- Left side of a hand-set camera tilt mount on a drone. It carries the hinge and guides one foot of the strut that props the camera platform.
- Datum: point on the base plate below the hinge; x rearward, z up, mm.
- Hinge: 4 mm hardened dowel, 16 long, at z = 20.5, fixed here and standing 6 inward.
- Strut foot: slides at z = 8 from x = -54.5 (level) to -27 (50°), and must stop at both. An M4 screw with a 9 mm washer clamps it through the cheek.
- Base plate: M4 screws at x = -79 and -2, 5 mm outward of this part's inner face.
- Loads when level: hinge 990 N rearward and 290 N up; foot 990 N forward and 406 N down. Clamping force 5 kN.
- The angle must be readable every 10°.
- 60 a year, outdoors.

Hinge and strut push against each other through this part, so it is a low rail with a post at its rear, milled from 7075 plate 10 mm thick. The hinge force acts 8 mm above the rail and bends the 10 x 10 mm post with 7.9 N m, or 47 MPa. The dowel takes it 8 mm inward of the post's middle, so it also twists the post with 7.9 N m, or 38 MPa of shear. Together they amount to about 81 MPa, far below the alloy's yield.

The rail is 12.5 mm high, so the 9 mm washer, centred at z = 8, bears on it over its full height. The slot is 4.2 mm wide and 31.5 long, and its ends are the tilt stops.

The dowel is pressed into a 3.98 mm reamed hole. At x = -79 a bolt passes right through the rail. At x = -2 the post stands in the way, so a thread 8 mm deep takes a screw from below.

Six ticks on the rail's top edge mark the foot's place every 10°. They crowd together near level, because the foot moves little there.

CAD program (build123d, mm):

```python
"""Left cheek, drawn lying flat: x runs rearward, y up from the base plate, and z outward from the inner face."""

import math
from build123d import *

CLEAR = {2: 2.4, 3: 3.4, 4: 4.5}  # ISO 273 medium clearance holes
TAP_DRILL = {3: 2.5, 4: 3.3}
PITCH = {2: 0.4, 3: 0.5, 4: 0.7}
REAM_UNDER = 0.02  # a dowel pin is pressed into a hole reamed that much under its nominal size
HINGE_H = 20.5
TILT_LIMIT = 50
CHEEK_T = 10
CHEEK_FRONT = -93
RAIL_H = 12.5
LIP_L = 3
LIP_H = 15.5
POST_HALF = 5
CHEEK_BOLT = -79
CHEEK_SCREW = -2
CHEEK_THREAD = 8
SLOT_H, SLOT_W = 8, 4.2  # the slot's middle above the base plate, and its width
TICKS, TICK_L, TICK_W = range(0, TILT_LIMIT + 1, 10), 7, 0.5  # the tilt scale
STRUT_AT = -24
STRUT_L = 33
PIVOT_PIN = (4, 16)


def polar(radius, degrees, about=(0, 0)):
    return about[0] + radius * math.cos(math.radians(degrees)), about[1] + radius * math.sin(math.radians(degrees))


def rounded(corners):
    """A face through corners (x, y) or (x, y, radius)."""
    with BuildSketch() as face:
        Polygon(*[c[:2] for c in corners], align=None)
        for x, y, radius in (c for c in corners if len(c) > 2):
            fillet(face.vertices().sort_by_distance((x, y, 0))[0], radius)
    return face.sketch


def turned(profile):
    """A solid of revolution about z from (radius, z) corners."""
    with BuildPart() as part:
        with BuildSketch(Plane.XZ):
            Polygon(*profile, align=None)
        revolve(axis=Axis.Z)
    return part.part


def tapped(d, depth):
    """A blind tapped hole that runs from z = 0 down."""
    core, floor = TAP_DRILL[d] / 2, depth + 3 * PITCH[d]
    return turned([(0, 0), (0, -floor - 0.6 * core), (core, -floor), (core, -depth), (d / 2, -depth), (d / 2, 0)])


def strut_ends(tilt):
    """The strut's foot and head, along and above the base plate."""
    head = polar(STRUT_AT, -tilt, (0, HINGE_H))
    return (head[0] - math.sqrt(STRUT_L ** 2 - (head[1] - SLOT_H) ** 2), SLOT_H), head


def cheek_face(side):
    """x runs rearward on the left cheek. The slot's ends are the tilt stops."""
    top, lip = HINGE_H + POST_HALF, CHEEK_FRONT + LIP_L
    corners = [(CHEEK_FRONT, 0), (POST_HALF, 0), (POST_HALF, top, POST_HALF - 0.2), (-POST_HALF, top, POST_HALF - 0.2), (-POST_HALF, RAIL_H, 2.5), (lip, RAIL_H, 2.5), (lip, LIP_H),
               (CHEEK_FRONT, LIP_H)]
    level, steep = (strut_ends(tilt)[0][0] for tilt in (0, TILT_LIMIT))
    with BuildSketch() as face:
        add(rounded([(side * x, *rest) for x, *rest in corners]))
        with Locations((side * (level + steep) / 2, SLOT_H)):
            SlotOverall(steep - level + 4, SLOT_W, mode=Mode.SUBTRACT)
    return face.sketch


with BuildPart() as cheek:
    extrude(cheek_face(1), amount=CHEEK_T, dir=(0, 0, 1))
    with Locations((0, HINGE_H)):
        Hole((PIVOT_PIN[0] - REAM_UNDER) / 2)
    with Locations(Pos(CHEEK_BOLT, 0, CHEEK_T / 2) * Rot(90, 0, 0)):
        Hole(CLEAR[4] / 2)
    with Locations(Pos(CHEEK_SCREW, 0, CHEEK_T / 2) * Rot(90, 0, 0)):
        add(tapped(4, CHEEK_THREAD), mode=Mode.SUBTRACT)
    with BuildSketch(Plane.XZ.offset(-RAIL_H)):
        with Locations(*[(strut_ends(tilt)[0][0], CHEEK_T / 2) for tilt in TICKS]):
            SlotCenterToCenter(TICK_L, TICK_W, rotation=90)
    extrude(amount=0.45 * TICK_W, taper=45, mode=Mode.SUBTRACT)

result = cheek.part
```
